On a robot's leg shaft, a belt pulley sits against a shoulder and a ball bearing sits against a circlip further out. Something must fill the space between pulley and bearing, so that the shaft can't move outward through the bearing.

Measured from the pulley's outer face, the bearing's inner ring starts at 23.0 mm. The shaft there is 9.99 mm in diameter. The inner ring is 13.8 mm across; everything outside that stands still while the shaft turns at 30 rpm. A skidding foot pushes the shaft along its axis with 25 N. Leave a little end play, so that the circlip always finds its groove. The part must slide off by hand when a belt is changed. Twenty a year, running dry inside a sealed cover.

The load hardly matters here: 25 N on the chamfered end's 31 mm² is 0.8 MPa. Length and clearance decide the part.

I make it 22.8 mm long, which leaves 0.2 mm of end play in the 23 mm space. With no play, a small error in the pulley's width would keep the circlip out of its groove. The bore is 10.1 mm, about 0.1 mm over the shaft, so the sleeve slides off by hand. The outside is 12.5 mm, which stays 0.65 mm inside the edge of the inner ring all round and can't rub on the standing part of the bearing.

It is turned from 6061 bar and parted off, so both faces are square to the bore. The outer edges have 0.3 mm chamfers.

CAD program (OpenSCAD, mm):

```openscad
// Long sleeve.

$fn = 96;

END_PLAY = 0.2;
COLLAR_D = 12.5;
OUTER_BEARING_W = 132;
LANE_A = 89;  // inboard face of the pulley
SLEEVE_BORE = 10.1;
PULLEY_W = 20;

LONG_SLEEVE_L = OUTER_BEARING_W - END_PLAY - LANE_A - PULLEY_W;
outside = COLLAR_D;
bore = SLEEVE_BORE;
length = LONG_SLEEVE_L;
edge = 0.3;

rotate_extrude()
    polygon([
        [bore / 2, 0],
        [outside / 2 - edge, 0],
        [outside / 2, edge],
        [outside / 2, length - edge],
        [outside / 2 - edge, length],
        [bore / 2, length]
    ]);
```
